An underwater robot pitches by swinging weights round a fixed tube. This part sits on the tube beside the weights' wheel: it keeps the wheel in place, ends the swing at 88° either way and holds the angle sensor. Take the tube's axis and the wheel's mid-plane as datum. The tube is 200 mm across with a flat 98 above the axis. The wheel's bush, of radius 108, ends 14.8 out. The weights fill radii 112 to 149 from 6 to 36 out, 45° to each side of their middle, which hangs straight down at rest. The sensor has an M10 thread, measures 14.5 from its shoulder to its tip, stands 117.5 above the axis and reads a scale whose face is 7.5 out, across a 1 mm gap. A cover is held by two M4 screws at radius 116, 40° either side of the top. The drive can push the weights against the stop with 19 N m, in mine water at 500 m. Three a year.

One flat plate can do all three jobs, so I mill it from 8 mm 6061-T6 and hard anodise it. Its inner face stands 15 mm out, which leaves the bush 0.2 mm of play. The bore is 200.3 with a flat at 98.1, so the tube's own flat keys it against turning, and two radial M4 set screws hold it along the tube.

Most of the rim has a radius of 109 and passes 3 mm inside the weights. Over the top a sector rises to 126. It spans 180 − 45 − 88 = 47° to each side, so its ends meet the weights at exactly 88°. They overlap by 14 mm of radius: 19 N m at 119 mm is 160 N, which on 14 × 8 mm, less rounded corners, stays under 2 MPa.

The same sector has room for the sensor's M10 thread, which goes right through, and for the cover's two M4 threads. The sensor is screwed down until its shoulder sits on the outer face, 23 out, so its tip ends at 23 − 14.5 = 8.5, 1 mm from the scale.

CAD program (build123d, mm):

```python
"""Reader collar: y up, z outward along the tube's axis from the inner face, which stands 15 from the wheel's mid-plane."""

from collections import namedtuple
from math import cos, hypot, radians, sin, tan
from build123d import *

PANEL_SINK = 9.5
TUBE_R = 100
PORT_FLAT = 98
GEAR_MODULE = 2
WHEEL_TEETH = 130
PINION_TEETH = 24
GEAR_CENTRES, PINION_ANGLE = GEAR_MODULE * (WHEEL_TEETH + PINION_TEETH) / 2, 5 * 360 / WHEEL_TEETH
PINION_X, PINION_Z = GEAR_CENTRES * sin(radians(PINION_ANGLE)), GEAR_CENTRES * cos(radians(PINION_ANGLE))
COLLAR_T = 8
COLLAR_R = 109
STOP_R = 126
WEIGHT_ANGLE = 45
GUARD_POST = (116, 40, 11)
STOP = 88
READER_R = 117.5
COLLAR_SCREW_ANGLE = 70
GEARBOX = (58, 40, 33)
GEARBOX_END = 18
GEARBOX_HOLES = (48, 30)
OUTPUT_D = 8
CASE_X = -41
CASE_ROOM = (126, 46, 35)
CASE_WALL = 10
CASE_SCREWS = (-102, -41, 20)
LIP_SEAL = (OUTPUT_D, 22, 7)
PITCH = {2.5: 0.45, 3: 0.5, 4: 0.7, 5: 0.8, 6: 1, 8: 1.25, 10: 1.5, 12: 1.5, 14: 1.5, 16: 1.5}
CLEAR = {3: 3.4, 4: 4.5, 4.2: 4.5, 5: 5.5, 6: 6.6, 8: 9}
SINK = {3: 6.5, 4: 8, 4.2: 9, 5: PANEL_SINK, 6: 13}
Z = Vector(0, 0, 1)
BOTH = (-1, 1)


def at(origin, z_dir, x_dir=None):
    return Plane(origin=origin, x_dir=x_dir, z_dir=z_dir).location


def polar(r, angle, z=0):
    return Vector(r * cos(radians(angle)), r * sin(radians(angle)), z)


Bore = namedtuple("Bore", "at along d depth tap blind sink sink_depth cone", defaults=(False, False, 0, 0, False))


def clear(mouth, along, screw, depth, sink=0):
    return Bore(Vector(mouth), along, CLEAR[screw], depth, sink=SINK[screw] if sink else 0, sink_depth=sink)


def tapped(mouth, along, screw, depth, blind=True):
    return Bore(Vector(mouth), along, screw, depth, tap=True, blind=blind)


def cutter(b):
    """The room of one bore; a blind thread is drilled two pitches deeper and ends in the drill's point."""
    r, drill = b.d / 2, (b.d - PITCH[b.d]) / 2 if b.tap else b.d / 2
    points = [(0, -1), (b.sink / 2 or r, -1)]
    if b.sink:
        points += [(b.sink / 2, 0), (r, b.sink / 2 - r)] if b.cone else [(b.sink / 2, b.sink_depth), (r, b.sink_depth)]
    if not b.blind:
        points += [(r, b.depth + 1), (0, b.depth + 1)]
    else:
        end = b.depth + 2 * PITCH[b.d] if b.tap else b.depth
        points += [(r, b.depth), (drill, b.depth)] * b.tap + [(drill, end), (0, end + drill / tan(radians(59)))]
    return Solid.revolve(Face(Wire.make_polygon([(p, 0, q) for p, q in points])), 360, Axis.Z).moved(at(b.at, b.along))


def drill(bores):
    add([cutter(b) for b in bores], mode=Mode.SUBTRACT)


def sector(inner_r, outer_r, middle, half):
    with BuildSketch() as outline:
        with BuildLine():
            inner, outer = (CenterArc((0, 0), r, middle - half, 2 * half) for r in (inner_r, outer_r))
            Line(inner @ 0, outer @ 0)
            Line(inner @ 1, outer @ 1)
        make_face()
    return outline.sketch


def window(x, y, length, width, corner):
    with BuildSketch() as outline:
        with Locations((x, y)):
            RectangleRounded(length, width, corner)
    return outline.sketch


MOTOR_MID = GEARBOX_END - GEARBOX[0] / 2
MOTOR_THREADS = [tapped((MOTOR_MID + a * GEARBOX_HOLES[0] / 2, b * GEARBOX_HOLES[1] / 2, 0), -Z, 4, 6) for a in BOTH for b in BOTH]
CASE_OUT = (CASE_ROOM[0] + 2 * CASE_WALL, CASE_ROOM[1] + 2 * CASE_WALL)
CASE_HOLES = [(x, s * (CASE_OUT[1] - CASE_WALL) / 2) for x in CASE_SCREWS for s in BOTH]
COLLAR_THREADS = [tapped(polar(COLLAR_R, 90 + s * COLLAR_SCREW_ANGLE, COLLAR_T / 2), polar(-1, 90 + s * COLLAR_SCREW_ANGLE), 4, COLLAR_R - TUBE_R, blind=False) for s in BOTH]
DRIVE_BOLTS = [clear((PINION_X + x, PINION_Z + y, COLLAR_T), -Z, 4, COLLAR_T) for x, y in [(b.at.X, b.at.Y) for b in MOTOR_THREADS] + CASE_HOLES]
GUARD_POSTS = [polar(GUARD_POST[0], 90 + s * GUARD_POST[1]) for s in BOTH]
READER_THREAD = tapped((0, READER_R, COLLAR_T), -Z, 10, COLLAR_T, blind=False)


def collar_outline(drive):
    """Keyed on the tube's top flat; the ends of its sector stop the weights."""
    with BuildSketch() as bore:
        Circle(TUBE_R + 0.15)
        with Locations((0, PORT_FLAT + 0.1)):
            Rectangle(2 * TUBE_R, TUBE_R, align=(Align.CENTER, Align.MIN), mode=Mode.SUBTRACT)
        fillet([v for v in bore.vertices() if v.Y > 1], 3.5)
    with BuildSketch() as outline:
        Circle(COLLAR_R)
        add(sector(TUBE_R, STOP_R, 90, 180 - WEIGHT_ANGLE - STOP))
        if drive:
            add(window(PINION_X + CASE_X, PINION_Z - 15, CASE_OUT[0], CASE_OUT[1] + 30, 8))
        fillet([v for v in outline.vertices() if abs(hypot(v.X, v.Y) - COLLAR_R) < 0.01 and v.Y > 1], 3.5)
        if drive:
            fillet([v for v in outline.vertices() if abs(hypot(v.X, v.Y) - STOP_R) < 0.01 and v.Y > STOP_R * 0.75], 3.5)
            with Locations((PINION_X, PINION_Z)):
                Circle(LIP_SEAL[1] / 2, mode=Mode.SUBTRACT)
        add(bore.sketch, mode=Mode.SUBTRACT)
    return outline.sketch


def collar_bores(drive):
    return COLLAR_THREADS + [tapped(p + Z * COLLAR_T, -Z, 4, COLLAR_T, blind=False) for p in GUARD_POSTS] + (DRIVE_BOLTS if drive else [READER_THREAD])


drive = False

with BuildPart() as plate:
    extrude(collar_outline(drive), amount=COLLAR_T)
    drill(collar_bores(drive))

result = plate.part
```
